The body of an indoor classroom robot, 100 a year, carries all its other parts (x from the centre line, y rearwards from the top of the sloped front, z from the floor, mm). Down onto it come M3 screws at (±70, −49.7, 27) and (±70, −9.5, 67) for a 45° front panel, (±65, 126.5/145.5, 24) for motor mounts, (±70, 5.5, 21) and (±70, 102.5/163.5, 24) for columns under a lid at z 86, (−60/2, −2/90, 24) for the control board, (13, 46/78, 27) and (70, 46/78, 52) for the computer, (±53, 136, 24) for the battery strap and (±56, 173.5, 24) for the back panel. Its side at x 80 lets out USB (y 43/61, z 68.1), Ethernet (79.75, 71.35), a 16 mm button (20, 74.5) and an aerial (18, 32); 34 mm wide motor mounts enter at y 136, z 36.25, and 6 mm front axles, each held in by an M3 bolt through its middle, at y −26.5, z 25, in bearings with 8.2 mm inner rings, take 63 N at x 102.5.

So many fixings at set heights suit one open tub, printed in PETG on its floor, as 100 a year won't pay for a mould. The walls are 3 mm and the floor 4.

Each screw gets a boss, wall post or sill with a steel nut clicked into a side slot under 3 mm of plastic. Tightening then squeezes the plastic, and no printed thread wears out. The two front column bosses rise only 3 mm, too low for a slot, so their nuts enter from below.

The motor mounts slide through framed windows with 45° roofs, and the USB and Ethernet openings have 45° shoulders. Both leave flat bridges of about 9.5 mm, which print without support.

Each front axle sits in a block 17 mm deep, with a cone outside that lengthens its socket to 11.8 mm of grip. With 63 N on the wheel's outer row, the socket's edges see about 12 MPa. The cone's tip is 8.2 mm across and touches only the bearing's inner ring.

The model, in CadQuery:

```python
"""Base."""

import math
import cadquery as cq

SIDES = (-1, 1)
BODY_W, LID_L, TOP, BELLY = 160, 186, 92, 14
WALL, FLOOR = 3, 4
BASE_TURN = 90
SEAM, BED_CHAMFER, LEAD_IN, LAYER, BRIDGE = 0.25, 0.3, 0.5, 0.25, 9.5
HALF, INNER, FLOOR_TOP = BODY_W / 2, BODY_W / 2 - WALL, BELLY + FLOOR
RIB_T, RIB_H, CROSS_RIBS = 2, 3, (-35, -18)  # on both sides of the front axle
NUT = {2.5: (5, 2), 3: (5.5, 2.4)}  # across flats, height
CLEAR = {2.5: 2.9, 3: 3.4}
NUT_PLAY, POST_HOLE, BOSS_D, GRIP = 0.3, 7.5, 10, 3  # GRIP: plastic under a head or over a nut
NUT_SLOT, SLOT_L, SEAT_HOLE = {2.5: 2.25, 3: 3}, 7, {2.5: 2.7, 3: 3.2}
BARB, BARB_GAP, BARB_R = 0.3, 0.7, 0.4  # a catch behind each nut: how far it stands out, its distance from the nut's flat, and its radius in a pocket
SHIM = (3, 6, 0.5)  # DIN 988
SHORT_SPACER, TRAY_SPACER, LONG_SPACER = 20, 25, 65
LID_RIM = 6
LID_SEAT = TOP - LID_RIM
WALL_TOP = LID_SEAT - SEAM
COLUMN_X, FRONT_COLUMN_Y, COLUMN_PITCH = 70, 5.5, 61
SLOPE, NOSE, PANEL_T, LIP_T, PANEL_CHAMFER = 45, 61.5, 5, 3, 1
PANEL_UPPER, PANEL_LOWER = (-9.5, 67), (-49.7, 27)  # y and height of the seats
AXLE_Y = 136
TYRE_D = 72.5
AXLE_Z = TYRE_D / 2
MOTOR_PAD, MOTOR_PAD_W, MOTOR_EAVES, MOTOR_FRAME, MOTOR_RIB = 9, 34, 5, 4, 6  # the mount's plate, and the frame round its window
MOTOR_FOOT, MOTOR_FOOT_SCREW = (21, 30), (15, 9.5)  # inward from the wall's outer face, and across
BEARING_686 = (6, 8.2, 10.8, 13, 5)
OMNI_Y = -26.5
OMNI_D = 50
OMNI_Z = OMNI_D / 2
OMNI_HUB = (4, 28.5)
END_PLAY = 0.4
SHAFT_IN = 8
AXLE_BLOCK, AXLE_BLOCK_W, AXLE_CONE, SOCKET_PLAY, PUSH_PLAY = 17, 13, (17, BEARING_686[1]), 0.3, 0.2
AXLE_NUT_Z = -(SHAFT_IN + SHIM[2] + GRIP)
LIDAR_Y = 133
LIDAR_Z = LID_SEAT - SHORT_SPACER
MOUNT_SEAT = 2
REAR_COLUMNS = [(s * COLUMN_X, LIDAR_Y + t * COLUMN_PITCH / 2) for s in SIDES for t in SIDES]
FRONT_COLUMNS = [(s * COLUMN_X, FRONT_COLUMN_Y) for s in SIDES]
REAR_FOOT, FRONT_FOOT = LIDAR_Z - MOUNT_SEAT - 2 * SHORT_SPACER, LID_SEAT - LONG_SPACER
BATTERY, BATTERY_PLAY, BATTERY_STOP = (86, 74, 23), 0.5, 5  # the pack at its largest
RETAINER_X = 53
FOOT_Z = FLOOR_TOP + 6
BACK_T = 4
BACK_Y = 180
BACK_SCREW = (56, 173.5)
GUIDE = 3
GUIDE_TOP = 56
BUTTON_AT = (20, 74.5)
BUTTON_D = 16
SMA_AT = (18, 32)
SMA_D = 6.35
SMA_AF = 8
SMA_COLLAR = 2
SMA_PAD = 14
USB = (17, 14, 7)
USB_Y = (-19, -1)
RJ45 = (21, 16, 13.5)
RJ45_Y = 17.75
PORT_PLAY = 0.5
PCB_T = 1.6
CARRIER_AT = (34, 62, 63)
TRAY_Z = 52
TRAY_LEGS, TRAY_POSTS = ([(x, CARRIER_AT[1] + t * 16) for t in SIDES] for x in (13, COLUMN_X))
BOARD_MID = 10
BOARD_AT = (-29, 34, 24)
BOARD_HOLES = [(s * 31, BOARD_MID + t * 46) for s in SIDES for t in SIDES]
CABLE_GUIDES, FORK, FORK_GAP = [(s * 53, 113) for s in SIDES], (6, 8, 13), 2.8
PANEL_SEATS = [(s * COLUMN_X, y, z) for y, z in (PANEL_LOWER, PANEL_UPPER) for s in SIDES]
RETAINER_SEATS, BACK_SEATS = ([(s * x, y, FOOT_Z) for s in SIDES] for x, y in ((RETAINER_X, AXLE_Y), BACK_SCREW))
BOARD_SEATS = [(x + BOARD_AT[0], y + BOARD_AT[1], BOARD_AT[2]) for x, y in BOARD_HOLES]
COLUMN_SEATS = [(x, y, FRONT_FOOT) for x, y in FRONT_COLUMNS] + [(x, y, REAR_FOOT) for x, y in REAR_COLUMNS]
LEG_SEATS, POST_SEATS = [(x, y, TRAY_Z - TRAY_SPACER) for x, y in TRAY_LEGS], [(x, y, TRAY_Z) for x, y in TRAY_POSTS]
MOUNT_SEATS = [(s * (HALF - MOTOR_FOOT_SCREW[0]), AXLE_Y + t * MOTOR_FOOT_SCREW[1], FOOT_Z) for s in SIDES for t in SIDES]
SLOT_NUTS = COLUMN_SEATS[2:] + MOUNT_SEATS + LEG_SEATS + POST_SEATS + RETAINER_SEATS + BACK_SEATS + PANEL_SEATS


def block(w, l, z0, z1, at=((0, 0),)):
    return cq.Workplane("XY", origin=(0, 0, z0)).pushPoints(list(at)).rect(w, l).extrude(z1 - z0)


def regular(plane, across, sides, turn=0):
    """The outline of a regular polygon round a circle of this diameter, with a corner on +X before its turn."""
    radius = across / 2 / math.cos(math.pi / sides)
    angles = [math.radians(turn + i * 360 / sides) for i in range(sides)]
    return cq.Workplane(plane).polyline([(radius * math.cos(a), radius * math.sin(a)) for a in angles]).close()


def level(z):
    """A horizontal plane at this height."""
    return cq.Plane((0, 0, z), (1, 0, 0), (0, 0, 1))


def hexagon(af, z0, z1, at=((0, 0),)):
    prism = regular(level(z0), af, 6).extrude(z1 - z0).val()
    return cq.Workplane("XY").newObject([prism.moved(cq.Location((x, y, 0))) for x, y in at])


def nut_seat(size, z, top):
    """The screw's way over a nut, all of straight bridges that print without support: one layer of three, which seat the nut, then three more across their corners."""
    seat = regular(level(z), SEAT_HOLE[size], 3).extrude(LAYER)
    return seat.union(regular(level(z + LAYER), CLEAR[size], 6, 30).extrude(top - z - LAYER))


def nut_way(size, plane):
    """A nut's pocket and the slot that leads to it from -X: a flared mouth, whose ramps end in two barbs that the nut clicks past."""
    half = (NUT[size][0] + NUT_PLAY) / 2
    flat = half * math.tan(math.radians(30))
    side = [(flat, half), (-flat, half), (-flat - BARB_GAP, half - BARB), (-SLOT_L, half + 2 * LEAD_IN)]
    outline = [(2 * flat, 0), *side, *[(x, -y) for x, y in reversed(side)]]
    return cq.Workplane(plane).polyline(outline).close().extrude(-NUT_SLOT[size])


def nut_slots(size, grip, depth, seats):
    """Screw holes under these seats, with slots that take their nuts from the side that faces the middle and keep them when the screws are out."""
    room = (
        nut_way(size, level(-grip))
        .union(hexagon(CLEAR[size], -depth, -grip))  # room for the screw's tip
        .union(nut_seat(size, -grip, 0))
        .val()
    )
    return cq.Workplane("XY").newObject(
        [room.moved(cq.Location(seat, (0, 0, 1), 0 if seat[0] > 0 else 180)) for seat in seats]
    )


def nut_pocket(bottom, z, top, at):
    """Pockets that take their M3 nuts from below, past two round barbs that keep them in."""
    af = NUT[3][0] + NUT_PLAY
    mouth = regular(level(bottom), af + 2 * BED_CHAMFER, 6).extrude(BED_CHAMFER, taper=45)
    barbs = (
        cq.Workplane("YZ", origin=(0, 0, z - NUT[3][1] - BARB_GAP))
        .pushPoints([(t * (af / 2 - BARB + BARB_R), 0) for t in SIDES])
        .circle(BARB_R)
        .extrude(af / 4, both=True)
    )
    pocket = hexagon(af, bottom, z).union(mouth).cut(barbs).union(nut_seat(3, z, top)).val()
    return cq.Workplane("XY").newObject([pocket.moved(cq.Location((x, y, 0))) for x, y in at])


def wall_posts(seats):
    """Posts of one height that stiffen the side walls, each with an M3 nut."""
    face = COLUMN_X - BOSS_D / 2
    return block(INNER - face, BOSS_D, FLOOR_TOP, seats[0][2], [(math.copysign((INNER + face) / 2, x), y) for x, y, _ in seats])


def gable(plane, play):
    """The outline of a motor mount about the axle: it stands on its sill, under a 45 degree roof that prints without support."""
    half, sill = MOTOR_PAD_W / 2 + play, FOOT_Z - AXLE_Z
    ridge = MOTOR_EAVES + (MOTOR_PAD_W - BRIDGE) / 2 + play
    side = [(half, sill), (half, MOTOR_EAVES + play / 2), (BRIDGE / 2 + play / 2, ridge)]
    return cq.Workplane(plane).polyline([*side, *[(-x, y) for x, y in reversed(side)]]).close()


def on_wall(side, y, z, out=0):
    """A place on a side wall's outer face, or so far out from it: Z outward, Y up."""
    return cq.Plane((side * (HALF + out), y, z), (0, side, 0), (side, 0, 0))


def under_slope(depth, y):
    """The height at y of a plane that lies so deep under the front face."""
    return TOP + y * math.tan(math.radians(SLOPE)) - depth / math.cos(math.radians(SLOPE))


front, depth = -NOSE + LIP_T + SEAM, PANEL_T + SEAM
knee = (WALL_TOP - under_slope(depth, 0)) / math.tan(math.radians(SLOPE))
base = (
    cq.Workplane("YZ")
    .polyline([(front, BELLY), (LID_L, BELLY), (LID_L, WALL_TOP), (knee, WALL_TOP), (front, under_slope(depth, front))])
    .close()
    .extrude(HALF, both=True)
    .edges("|Z and >Y")
    .chamfer(PANEL_CHAMFER)
    .edges("<Z")
    .chamfer(BED_CHAMFER)
    .cut(block(2 * INNER, 3 * LID_L, FLOOR_TOP, TOP))
    .union(block(2 * INNER, RIB_T, FLOOR_TOP, FLOOR_TOP + RIB_H, [(0, y) for y in CROSS_RIBS]))
    .union(block(BATTERY[0] - 20, WALL, FLOOR_TOP, FLOOR_TOP + BATTERY_STOP, [(0, AXLE_Y + s * (BATTERY[1] / 2 + BATTERY_PLAY + WALL / 2)) for s in SIDES]))  # the battery's end stops
    .union(block(BATTERY[0], RIB_T, FLOOR_TOP, FLOOR_TOP + RIB_H, [(0, BACK_Y - SEAM - RIB_T / 2)]))  # backs the lower edge of the back panel
)

for s in SIDES:
    # framed window for the motor mount, behind the tyre, with a sill for its feet and two ribs that stop it
    motor, across = on_wall(s, AXLE_Y, AXLE_Z), MOTOR_PAD_W + 2 * MOTOR_FRAME
    rib = (across - MOTOR_FOOT[1]) / 2 - SOCKET_PLAY
    lead_in = cq.Solid.makeLoft(
        [gable(motor, PUSH_PLAY + LEAD_IN).val(), gable(on_wall(s, AXLE_Y, AXLE_Z, -LEAD_IN), PUSH_PLAY).val()], True
    )
    base = (
        base.union(block(MOTOR_FOOT[0] - WALL, across, FLOOR_TOP, FOOT_Z, [(s * (HALF - (MOTOR_FOOT[0] + WALL) / 2), AXLE_Y)]))
        .union(block(MOTOR_RIB, rib, FOOT_Z, AXLE_Z + MOTOR_EAVES, [(s * (HALF - MOTOR_PAD - MOTOR_RIB / 2), AXLE_Y + t * (across - rib) / 2) for t in SIDES]))
        .union(gable(motor, MOTOR_FRAME).extrude(-MOTOR_PAD))
        .cut(gable(motor, PUSH_PLAY).extrude(-MOTOR_PAD))
        .cut(lead_in)
    )
    # front axle block, with a cone that meets only the inner ring of the wheel's bearing, and the bolt's nut in a slot from above
    socket, nose = (SHIM[1] + PUSH_PLAY) / 2, OMNI_HUB[0] - END_PLAY / 2
    axle, tip = on_wall(s, OMNI_Y, OMNI_Z), on_wall(s, OMNI_Y, OMNI_Z, nose)
    base = (
        base.union(block(AXLE_BLOCK - WALL, AXLE_BLOCK_W, FLOOR_TOP, OMNI_Z + AXLE_BLOCK_W / 2, [(s * (HALF - (AXLE_BLOCK + WALL) / 2), OMNI_Y)]))
        .union(cq.Workplane(obj=cq.Solid.makeCone(AXLE_CONE[0] / 2, AXLE_CONE[1] / 2, nose, axle.origin, cq.Vector(s, 0, 0))))
        .cut(cq.Workplane(axle).circle(CLEAR[3] / 2).extrude(-AXLE_BLOCK))
        .cut(cq.Workplane(tip).circle(socket).extrude(-(SHAFT_IN + SHIM[2] + nose)))
        .cut(cq.Workplane(obj=cq.Solid.makeCone(socket + BED_CHAMFER, socket, BED_CHAMFER, tip.origin, cq.Vector(-s, 0, 0))))
        .cut(nut_way(3, cq.Plane((s * (HALF + AXLE_NUT_Z), OMNI_Y, OMNI_Z), (0, 0, -1), (s, 0, 0))))
    )
    # guides of the back panel
    base = base.union(block(GUIDE, RIB_T - SEAM, FLOOR_TOP, GUIDE_TOP, [(s * (INNER - GUIDE / 2), BACK_Y + BACK_T / 2 + t * (BACK_T + RIB_T + SEAM) / 2) for t in SIDES]))

base = (
    base.edges("|X")
    .edges(cq.selectors.BoxSelector((-HALF, BACK_Y - 2 * SEAM, GUIDE_TOP - 0.1), (HALF, BACK_Y + BACK_T + 2 * SEAM, GUIDE_TOP + 0.1)))
    .chamfer(LEAD_IN)
    .union(wall_posts(PANEL_SEATS[2:]))
    .union(wall_posts(POST_SEATS))
)

# bosses on the floor, each an even wall round an M3 nut
boss_seats = PANEL_SEATS[:2] + COLUMN_SEATS + LEG_SEATS + BOARD_SEATS + RETAINER_SEATS + BACK_SEATS
for top in sorted({z for _, _, z in boss_seats}):
    base = base.union(hexagon(BOSS_D, FLOOR_TOP, top, [(x, y) for x, y, z in boss_seats if z == top]))

base = (
    base.union(block(*FORK[:2], FLOOR_TOP, FLOOR_TOP + FORK[2], [(x + t * (FORK_GAP + FORK[0]) / 2, y) for x, y in CABLE_GUIDES for t in SIDES]))  # forks that grip the motor leads
    .union(block(SMA_COLLAR, SMA_PAD, FLOOR_TOP, SMA_AT[1] + SMA_PAD / 2, [(INNER - SMA_COLLAR / 2, SMA_AT[0])]))  # keeps the bulkhead from turning
    .cut(regular(on_wall(1, *SMA_AT, -WALL), SMA_AF + SOCKET_PLAY, 6).extrude(-SMA_COLLAR))
    .cut(cq.Workplane(on_wall(1, *BUTTON_AT)).circle(BUTTON_D / 2 + 0.15).extrude(-WALL))
    .cut(cq.Workplane(on_wall(1, *SMA_AT)).circle(SMA_D / 2 + 0.15).extrude(-WALL))
)
for (_, wide, high), y in [(USB, y) for y in USB_Y] + [(RJ45, RJ45_Y)]:
    half, eaves = wide / 2 + PORT_PLAY, high + PORT_PLAY
    ridge = eaves + half - BRIDGE / 2  # 45 degree shoulders shorten the bridge
    port = (
        cq.Workplane(on_wall(1, CARRIER_AT[1] + y, CARRIER_AT[2] + PCB_T))
        .polyline([(-half, -PORT_PLAY), (half, -PORT_PLAY), (half, eaves), (BRIDGE / 2, ridge), (-BRIDGE / 2, ridge), (-half, eaves)])
        .close()
        .extrude(-WALL)
    )
    base = base.cut(port)

base = (
    base.cut(nut_pocket(BELLY, FRONT_FOOT - GRIP, FRONT_FOOT, FRONT_COLUMNS))  # these bosses are too low for a slot
    .cut(nut_slots(3, GRIP, POST_HOLE, SLOT_NUTS))
    .cut(nut_slots(3, GRIP, POST_HOLE + GRIP - PCB_T, BOARD_SEATS))
)
lengthwise = base.rotate((0, 0, 0), (0, 0, 1), -BASE_TURN)  # its own X runs along the robot, as along the printer's bed

result = lengthwise
```
